A tether connector stands in a shallow trough on top of a sealed body. Its wires pass down into the body, and this piece goes between the two.

Datum: the centre of the 14 mm wire hole in the trough's floor, forward positive. The trough is 60.4 mm wide and 9 mm deep. Its floor has 4.5 mm screw holes at ±17 mm and an O-ring of 44 mm bore round all three holes.

The connector's axis must lie 23 mm above the floor. It has a flat underside 14 mm below that axis, 19 mm wide, from -47 to 47 mm, with an 8 mm wire hole at 0 and M4 threads at ±17 mm. A turned groove narrows this flat to 15.5 mm between 10 and 13 mm. Its screw ring, 44 mm across, turns between -73 and -55 mm.

Tabs on the trough's edges reach inward over it: to 23 mm from the centreline between -31 and 4 mm, and to 15.5 mm between 48 and 68 mm.

Tether pull does not reach it. Outside is sewage at 1 bar. Yearly need: 30.

Two joints have to be sealed here, and the connector has to be lifted so that its ring can turn. The height follows directly: 23 - 14 = 9 mm, which is also flush with the trough's edges, so the tabs bear on the foot.

I mill it from 6061-T6, 60 mm wide and 110 mm long, and anodise it. The rear end stops 10 mm ahead of the turning ring. The front end reaches 65 mm, far enough for the front tabs to hold it.

Underneath, the plain face closes on the floor's O-ring. A pilot, 13.96 mm across and 3 mm long, drops into the wire hole and centres the foot.

On top, one oval groove, 2 mm wide and 1.2 mm deep, surrounds the wire hole and both screw holes. A single O-ring thus seals all three. The groove is 14.5 mm wide over its outer edges and stays within the connector's flat, even where that narrows to 15.5 mm: 0.5 mm is left on each side, and the screws' play in their holes takes at most 0.25 mm of it.

CAD program (CadQuery, mm):

```python
"""Connector foot: y forward, z up. The brief's datum, the wire hole's centre in the trough's floor, lies at (0, -83, 126)."""

import cadquery as cq

CLEARANCE = {2: 2.4, 2.5: 2.9, 3: 3.4, 4: 4.5, 5: 5.5, 6: 6.6, 8: 9}
SLIP = 0.04
RING_W = 2
RING_H = 1.2
CARRIER_FLOOR = 126
CARRIER_TOP = 135
FOOT_W, FOOT_YS, FOOT_SCREW_YS, FEED_Y, FEED_D = 30, (-128, -18), (-66, -100), -83, 8
FOOT_OVAL = (33, 6.25)


def oval(straight, radius):
    """A solid oval, laid long along y, sunk from the foot's top to the groove's depth."""
    return (
        cq.Workplane("XY", origin=(0, FEED_Y, CARRIER_TOP))
        .slot2D(straight + 2 * radius, 2 * radius, 90)
        .extrude(-RING_H)
    )


def oval_groove(straight, radius):
    """For a 1.5 mm O-ring that is laid long, along y."""
    return oval(straight, radius + RING_W / 2).cut(oval(straight, radius - RING_W / 2))


foot = (
    cq.Workplane("XY", origin=(0, sum(FOOT_YS) / 2, CARRIER_FLOOR))
    .rect(2 * FOOT_W, FOOT_YS[1] - FOOT_YS[0])
    .extrude(CARRIER_TOP - CARRIER_FLOOR)
    .edges("|Z")
    .fillet(3)
)
pilot = cq.Workplane("XY", origin=(0, FEED_Y, CARRIER_FLOOR)).circle(7 - SLIP / 2).extrude(-3)

result = (
    foot.union(pilot)
    .cut(oval_groove(*FOOT_OVAL))
    .faces(">Z")
    .workplane(origin=(0, 0, CARRIER_TOP))
    .pushPoints([(0, FEED_Y)])
    .hole(FEED_D)
    .faces(">Z")
    .workplane(origin=(0, 0, CARRIER_TOP))
    .pushPoints([(0, y) for y in FOOT_SCREW_YS])
    .hole(CLEARANCE[4])
)
```
